A sensor post on a warehouse robot is a steel tube, 45 outside and 3 thick. Design the base that joins it to the roof.

Measured from the post's axis:
- four M6 threads in steel bars below, at 50 either way in both directions, with a 3 mm roof sheet between;
- a 33 mm hole in that sheet, through which three leads of up to 6 mm enter the tube;
- hand openings in the roof that begin 69 in front and 73 behind, and must stay free.

People lean on the post: 200 N from any side, 523 above the base. The post must be removable once the sensors' leads are unplugged. Dry indoor air. 200 a year.

The push makes 200 N x 0.523 m = 105 N m at the base. A flat plate welded to the tube and held by four screws takes it. On a 100 mm square, two screws pull with 105/0.1 = 1.05 kN together, light work for M6.

Between the tube's wall and the screws' line the plate bends over 27.5 mm: 29 N m. At 6 mm thick and 130 wide it sees about 37 MPa, so S235 is enough and welds easily to the tube.

The plate is 130 square with R12 corners. That leaves 15 mm from screw centre to edge and stays clear of the hand openings. The middle hole is 33, the same as in the roof, so the leads pass one even opening. Clearance holes are 6.6. The piece is laser-cut flat, with no bend and no machining.

The part in build123d (millimetres):

```python
"""Post foot."""

from build123d import *

CLEAR = {3: 3.4, 4: 4.5, 5: 5.5, 6: 6.6, 8: 9, 10: 11}  # clearance holes, ISO 273 medium
POST_D = 45
POST_WALL = 3
POST_FOOT = 130
POST_FOOT_T = 6
POST_BOLTS = 100

with BuildPart() as foot:
    with BuildSketch():
        RectangleRounded(POST_FOOT, POST_FOOT, 12)
        Circle(POST_D / 2 - 2 * POST_WALL, mode=Mode.SUBTRACT)
        with GridLocations(POST_BOLTS, POST_BOLTS, 2, 2):
            Circle(CLEAR[6] / 2, mode=Mode.SUBTRACT)
    extrude(amount=POST_FOOT_T)

result = foot.part
```
